A lens's iris ring turns a plate deep inside it through one radial pin. Radii are from the lens axis.

- Plate: rim at 26.7 mm, with a radial M2 hole 4.2 mm deep.
- Moving tube: a slot 3.4 mm wide, out to 29.1 mm.
- Fixed barrel: wall from 29.3 to 30.9 mm. The ends of its window stop the pin.
- Iris ring: bore at 30.9 mm, with an axial groove 3.0 mm wide. Its sides are parallel to 32.0 mm and its round floor reaches 33.5 mm.
- The pin slides 4.6 mm along the groove during focusing.
- A 5 N m twist of the ring against a stop puts 160 N on the pin.
- It is fitted from outside, through the window, before the ring goes on.
- 2,000 a year.

With 160 N on a pin this small, I choose 42CrMo4 steel, turned, toughened and blackened.

The shank is 2.92 mm in diameter, leaving 0.08 mm in the ring's groove so that it slides. It is 5.3 mm long and ends at radius 32.0 mm, 1.1 mm inside the ring and still within the groove's parallel sides.

At a stop the force passes from ring to barrel across the seam at 30.9 mm. About 5.2 mm² of steel remains there round the socket: 160 / 5.2 = 31 MPa in shear. The offset between the two also tilts the pin on its threaded neck, which is to be tested.

The M2 end is 3.2 mm long, relieved to 1.44 mm in diameter next to the shoulder so that this seats on the plate. A 1.3 mm hexagon socket, 1.5 mm deep, lets it be driven from outside.

The part in CadQuery (millimetres):

```python
"""Driver pin."""

import math

import cadquery as cq

SCREW = 2
SCREW_PITCH = 0.4
DRIVER_D, PIN_PLAY, PIN_THREAD, PIN_RELIEF = 3, 0.08, 3.2, 0.85
DRIVER_L = 5.3
SOCKET = 1.3
SOCKET_DEPTH = 1.5
PILOT = 1.35
PILOT_DEPTH = 2.2


def stud(d, length, screw, pitch):
    """A shouldered pin for a hole of diameter d; its thread points down from z = 0."""
    return (
        cq.Workplane("XY", origin=(0, 0, -PIN_THREAD))
        .circle(screw / 2)
        .extrude(PIN_THREAD - PIN_RELIEF)
        .faces("<Z").edges().chamfer(0.2)
        .faces(">Z").workplane()
        .circle((screw - 1.4 * pitch) / 2)
        .extrude(PIN_RELIEF)
        .faces(">Z").workplane()
        .circle((d - PIN_PLAY) / 2)
        .extrude(length)
        .faces(">Z").edges().chamfer(0.15)
    )


pin = (
    stud(DRIVER_D, DRIVER_L, SCREW, SCREW_PITCH)
    .faces(">Z").workplane()
    .hole(PILOT, PILOT_DEPTH)
)

corner_radius = SOCKET / 2 / math.cos(math.radians(30))
hexagon = [
    (corner_radius * math.cos(math.radians(a)), corner_radius * math.sin(math.radians(a)))
    for a in range(0, 360, 60)
]
socket = (
    cq.Workplane("XY", origin=(0, 0, DRIVER_L))
    .polyline(hexagon)
    .close()
    .extrude(-SOCKET_DEPTH)
)

result = pin.cut(socket)
```
